- Connects a hollow drive shaft to the input of a strain wave reducer in a robot's forearm drive. 300 a year.
- Datum: end face of the reducer's input shaft; z away from the reducer.
- Input shaft: 42 mm outside, standing 6 mm out of its housing; six M3 threads on a 35.5 mm circle.
- Drive shaft: a 48 mm flange with two open radial slots, 4 mm wide, opposite each other and reaching in to radius 17. Its nose, 26 mm across and 5 mm long, points at the reducer. The flange's front stands at z = 10.5 and is 5 mm thick.
- The drive shaft must stay free to tilt slightly and to slide.
- A fixed 20 mm cable sleeve passes through the middle.
- Torque 2.8 N m at peak, both ways; up to 2,250 rpm.

Six small screws should clamp, not centre. So the hub has a collar that reaches 4 mm over the input shaft's 42 mm end and centres on it, 2 mm clear of the housing.

The body is 9 mm thick. That leaves 1.5 mm to the drive shaft's flange, in which it can slide and tilt. A 26 mm bore goes right through; it centres the shaft's nose and lets the cable sleeve pass. The M3 heads are sunk 3.5 mm, so that they stay out of the flange's way.

Two holes for 4 mm dowels, reamed 6 mm deep, lie at radius 19.5, between the screws. The dowels drive the shaft through its slots, each with 2.8 / 0.039 = 72 N. Their holes are slightly undersize, to hold them by a press fit.

It is turned from C45 bar in two chuckings. With 48 mm outside it matches the flange, and the collar keeps a 3 mm wall.

The model, in build123d:

```python
"""Coupling hub."""

import math
from typing import NamedTuple
from build123d import *

LEAD = 0.5  # lead-in chamfer of seats and spigots
TIGHT_IN_IRON = -0.01
PITCH = {3: 0.5, 4: 0.7, 5: 0.8, 6: 1, 8: 1.25, 10: 1.5, 12: 1.75}
CORE_DRILL = {3: 2.5, 4: 3.3, 5: 4.2, 6: 5, 8: 6.8, 10: 8.5, 12: 10.2}
CLEARANCE = {3: 3.4, 4: 4.5, 5: 5.5, 6: 6.6, 8: 9, 10: 11}
COUNTERBORE = {3: 6.5, 4: 8, 5: 10, 6: 11, 8: 15, 10: 18}


def top(z, x=0, y=0):
    return Plane((x, y, z), (1, 0, 0), (0, 0, 1))


def polar(r, angle):
    return r * math.cos(math.radians(angle)), r * math.sin(math.radians(angle))


def ring(d, count, start=0):
    return [polar(d / 2, start + 360 * k / count) for k in range(count)]


class Holes(NamedTuple):
    """Like holes in one face, whose plane looks out of the metal."""
    face: Plane
    spots: list
    d: float
    depth: float  # of the full diameter, or of the thread
    kind: str = "drilled"  # or tapped, reamed, bottomed (reamed down to its floor)
    sink: tuple = ()  # counterbore: diameter, depth
    pitch: float = 0
    through: bool = False
    mouth: float = 0  # diameter of the countersink

    @property
    def core(self):
        return CORE_DRILL[self.d] if self.pitch == PITCH.get(self.d) else self.d - self.pitch

    @property
    def drilled(self):
        return self.depth + {"drilled": 0, "bottomed": 0, "reamed": 1, "tapped": 3 * self.pitch}[self.kind] * (not self.through)


def clear(face, spots, m, depth, sunk=0):
    return Holes(face, spots, CLEARANCE[m], depth, sink=(COUNTERBORE[m], sunk) if sunk else (), through=True)


def reamed(face, spots, d, depth, through=False):
    return Holes(face, spots, d, depth, "reamed", through=through)


class Seat(NamedTuple):
    """A round H7 recess with a lead-in, centred on its face's origin."""
    face: Plane
    d: float
    depth: float


class StrainWave(NamedTuple):
    od: float
    flange: float
    pcd: float
    screw: int
    body: float
    depth: float
    out_z: float
    length: float
    bore: float
    shaft: float
    out_d: float
    out_pcd: float
    out_count: int
    in_d: float
    in_pcd: float

    @property
    def spots(self):
        return ring(self.pcd, 12, 15)

    @property
    def out_spots(self):
        return ring(self.out_pcd, self.out_count)

    @property
    def in_spots(self):
        return ring(self.in_pcd, 6)

    @property
    def in_z(self):
        return self.out_z + 1 - self.length


WAVE_4 = StrainWave(115, 9, 102, 4, 90, 27.5, 21, 55.5, 29, 35, 76, 57, 12, 42, 35.5)
SHAFT_FLANGE = 48
SHAFT_NOSE = (26, 5)
COUPLING_T = 9
COUPLING_COLLAR = 4
COUPLING_PINS = ring(39, 2, 90)
COUPLING_HOLES = [clear(top(COUPLING_T), WAVE_4.in_spots, 3, COUPLING_T, 3.5), reamed(top(COUPLING_T), COUPLING_PINS, 4 + TIGHT_IN_IRON, 6)]


def drill(*patterns):
    down = dict(align=(Align.CENTER, Align.CENTER, Align.MAX), mode=Mode.SUBTRACT)
    for holes in patterns:
        with Locations([holes.face.offset(0.5).location * Pos(*spot) for spot in holes.spots]):
            Cylinder(holes.d / 2, holes.depth + 0.5 + 0.5 * holes.through, **down)
            if holes.sink:
                Cylinder(holes.sink[0] / 2, holes.sink[1] + 0.5, **down)
            if holes.mouth:
                Cone(0, holes.mouth / 2 + 0.5, holes.mouth / 2 + 0.5, **down)
            if holes.drilled > holes.depth:
                Cylinder((holes.core if holes.pitch else holes.d - 0.2) / 2, holes.drilled + 0.5, **down)


def turn(face, profile, mode=Mode.ADD, blend=()):
    """Revolves (radius, height) corners about a face's normal; blend pairs a corner's number with its radius."""
    with BuildSketch(Plane(face.origin, face.x_dir, -face.y_dir)) as half:
        Polygon(*profile, align=None)
        for k, radius in blend:
            fillet(half.vertices().sort_by_distance((*profile[k], 0))[0], radius)
    revolve(half.sketch, Axis(face.origin, face.z_dir), mode=mode)


def bore(*seats):
    for face, d, depth in seats:
        turn(face, [(0, -depth), (d / 2, -depth), (d / 2, -LEAD), (d / 2 + LEAD, 0), (0, 0)], Mode.SUBTRACT)


r, seat = SHAFT_FLANGE / 2, WAVE_4.in_d / 2
with BuildPart() as hub:
    turn(Plane.XY, [(0, 0), (seat, 0), (seat, LEAD - COUPLING_COLLAR), (seat + LEAD, -COUPLING_COLLAR), (r, -COUPLING_COLLAR), (r, COUPLING_T), (0, COUPLING_T)])
    bore(Seat(top(COUPLING_T), SHAFT_NOSE[0], COUPLING_T))
    drill(*COUPLING_HOLES)

result = hub.part
```
